The power sensor of a 3 kW, 13.56 MHz generator sits right behind its RF output socket and needs an earthed, screened housing. Use the socket's axis and the inner face of the 1.5 mm rear panel as datum.

The socket's M3 screws come through the panel on a 24.7 mm square and should clamp the housing too; about 4.5 mm of each is left for it. The socket's insulator, 11.6 across, reaches 7.5 in, and its pin 11.5. Inside goes a 35 x 35 x 1.6 board, its corners rounded to 5.5, with M3 screws 25 apart. Opposite the socket, on the same axis, a cable gland with 5 mm of M12 x 1.5 thread brings in the coax. A thin signal cable needs a 4 mm hole for its grommet, in a 6 mm wall.

Room: 53 deep, 26 to each side, 17 up, 20 down with any lid, but only 18.5 down at the tip of a cover screw, 18 to the left seen from the front and 6 in. Service is from below. A 100 N side pull acts on the socket, 21 outside the panel. Volume: 800 a year.

It has to be a tight screen and a solid seat for the socket at once. Folded sheet would have seams and no depth for threads, so I mill the box from a 6061 block, 50 x 50 x 32, open on one side only.

The pocket is 36 x 36 and 23 deep, which gives the board 0.5 play a side. Its 5.5 mm corners let a stout cutter reach the floor.

The pocket is set 1 mm off centre. That makes the socket's wall 8 mm, enough for blind M3 holes drilled 6.4 deep, and the cable wall 6 mm, as gland and grommet ask. A 100 N pull at 21 mm puts only 43 N on each of two screws.

The 9 mm floor takes the board's two threads without breaking through. Two more in the 7 mm side walls hold the lid. Socket and gland share one axis, so the coax runs in straight.

The part in CadQuery (millimetres):

```python
"""Sensor box, drawn about the middle of its block.

The socket's axis is Y, and the panel's inner face lies at y = 25.
The open side is up here, but faces down in the generator.
"""

import cadquery as cq

TAPPED = {3: (5.5, 6.4), 4: (10, 12.5)}  # blind holes: depth of thread and of drill
PITCH = {3: 0.5, 4: 0.7}
JACK_PASS = 12
JACK_HOLES = [(x, v) for x in (-12.35, 12.35) for v in (-12.35, 12.35)]  # IEC 61169-4, 7-16 flange
BOX, CAVITY, CAVITY_R, CAVITY_Y = (50, 50, 32), (36, 36, 23), 5.5, -1
LID_HOLES = [(-21.5, 0), (21.5, 0)]
GLAND = 12
SENSE_HOLE = 4
SENSE_X = -12
COUPLER_HOLES = [(-12.5, 0), (12.5, 0)]


def tapped(body, size, plane, origin, points):
    """Blind threads, with the tap drill's hole beyond them."""
    mouths = cq.Workplane(plane, origin=origin).pushPoints(points)
    for d, depth in zip((size, size - PITCH[size]), TAPPED[size]):
        body = body.cut(mouths.circle(d / 2).extrude(-depth, combine=False))
    return body


top = BOX[2] / 2
cavity = (
    cq.Workplane("XY", origin=(0, CAVITY_Y, top))
    .rect(*CAVITY[:2])
    .extrude(-CAVITY[2])
    .edges("|Z")
    .fillet(CAVITY_R)
)
box = cq.Workplane("XY").box(*BOX).cut(cavity)

for x, d, way in ((0, JACK_PASS, -1), (0, GLAND, 1), (SENSE_X, SENSE_HOLE, 1)):
    box = box.cut(cq.Workplane("XZ").center(x, 0).circle(d / 2).extrude(way * BOX[1]))

box = tapped(box, 3, "ZX", (0, BOX[1] / 2, 0), [(v, x) for x, v in JACK_HOLES])
box = tapped(box, 3, "XY", (0, 0, top), LID_HOLES)
box = tapped(box, 3, "XY", (0, CAVITY_Y, top - CAVITY[2]), COUPLER_HOLES)

result = box
```
